- Closes the middle of one side of a ten-tonne transfer cart and holds a sunk control pan.
- Datum: floor level, at the cart's mid-length and centre line.
- Deck underside at 588 mm; deck edge 1,000 from the centre line. Nothing fixed to the skirt should stand out noticeably past that edge.
- Frame arms end 990 from the centre line, at 0, ±625 and ±1,250 along the cart. The next skirts begin at ±1,250.
- The pan's body is 494 long and 272 high, centred 300 above the floor. Its 3 mm lips lie on the skirt's outer face, with M6 holes at 0 and ±220, in two rows 316 apart. The screw heads are 3.3 high.
- Keep at least 30 mm clear of the floor.
- Knocks from trolleys; hands touch the edges.
- 40 a year.

The frame arms fix the inner face at 990, and the deck's edge limits what lies outside it. A 4 mm sheet, the pan's 3 mm lip and the 3.3 mm screw heads end at 1,000.3, practically level with the deck.

I laser-cut it from S235, because it is welded to a steel frame. It is 2,500 long, so both ends land on a frame arm. The lower edge is folded 40 mm inward at 50 above the floor. This stiffens the long lower edge, and turns the cut edge away from shins.

The opening is 500 × 280, which leaves the pan 3 mm at each end and 4 above and below. Six 8.7 mm holes take self-clinching M6 nuts, since 4 mm of sheet gives an M6 thread only four turns. Edges within reach are ground to a 0.5 mm bevel before painting.

The part in build123d (millimetres):

```python
"""Middle skirt. x = 0 is its outer face, 994 from the cart's centre line, and +x points outward; y = 0 is the cart's mid-length, and z = 0 the floor."""

from build123d import *

HEIGHT = 600
CLEARANCE = 50
DECK_T = 12
UNDER = HEIGHT - DECK_T
EDGE_BREAK = 0.5  # ground on the cut edges that a hand meets, before painting
SKIRT_T = 4
SKIRT_R = 5
SKIRT_LIP = 40
SKIRT_SEAM = 1250
COVER_Z = 300
PANEL_OPENING = (500, 280)
PANEL_PITCH = (220, 316)
CLINCH = {4: (5.4, 7.9, 2), 6: (8.7, 11, 4)}  # self-clinching nuts: shank, body, height


def grid_of(dx, dy, nx=2, ny=2):
    return [((i - (nx - 1) / 2) * dx, (j - (ny - 1) / 2) * dy) for i in range(nx) for j in range(ny)]


PANEL_HOLES = grid_of(*PANEL_PITCH, 3)
SKIRT_FACE = Plane((0, 0, COVER_Z), x_dir=(0, 1, 0), z_dir=(1, 0, 0))


def folded(plane, outline, thickness, radius):
    """Section of bent plate: one face runs along the outline, and the metal lies to its left."""
    near = [Vector(p) for p in outline]
    ways = [(b - a).normalized() for a, b in zip(near, near[1:])]
    lefts = [Vector(-way.Y, way.X) for way in ways]
    far = [p + (a + b) * (thickness / (1 + a.dot(b))) for p, a, b in zip(near, lefts[:1] + lefts, lefts + lefts[-1:])]
    with BuildSketch(plane) as section:
        Polygon(*near, *far[::-1], align=None)
        for k in range(1, len(near) - 1):
            outer, inner = (near[k], far[k]) if ways[k - 1].cross(ways[k]).Z > 0 else (far[k], near[k])
            fillet(section.vertices().sort_by_distance(inner)[0], radius)
            fillet(section.vertices().sort_by_distance(outer)[0], radius + thickness)
    return section.sketch


def break_edges(rims, edge):
    """Bevels cut edges of the piece that is being built; an edge of 0 leaves the blank as it is cut."""
    if edge:
        chamfer(rims, edge)


edge = EDGE_BREAK
length = 2 * SKIRT_SEAM
stations = [0]
opening = PANEL_OPENING
corner = 4
screws = PANEL_HOLES
edge = edge

with BuildPart() as plate:
    extrude(folded(Plane.XZ, [(-SKIRT_LIP, CLEARANCE), (0, CLEARANCE), (0, UNDER)], SKIRT_T, SKIRT_R), length / 2, both=True)
    break_edges(plate.edges().filter_by(Axis.Y).group_by(Axis.X)[0], edge)
    with BuildSketch(SKIRT_FACE):
        with Locations(*[(y, 0) for y in stations]):
            RectangleRounded(*opening, corner)
    extrude(amount=-SKIRT_T, mode=Mode.SUBTRACT)
    break_edges([rim for side in plate.faces() for rim in side.inner_wires().edges()], edge)
    with BuildSketch(SKIRT_FACE):
        with Locations(*[(y, 0) for y in stations]):
            with Locations(*screws):
                Circle(CLINCH[6][0] / 2)
    extrude(amount=-SKIRT_T, mode=Mode.SUBTRACT)

result = plate.part
```
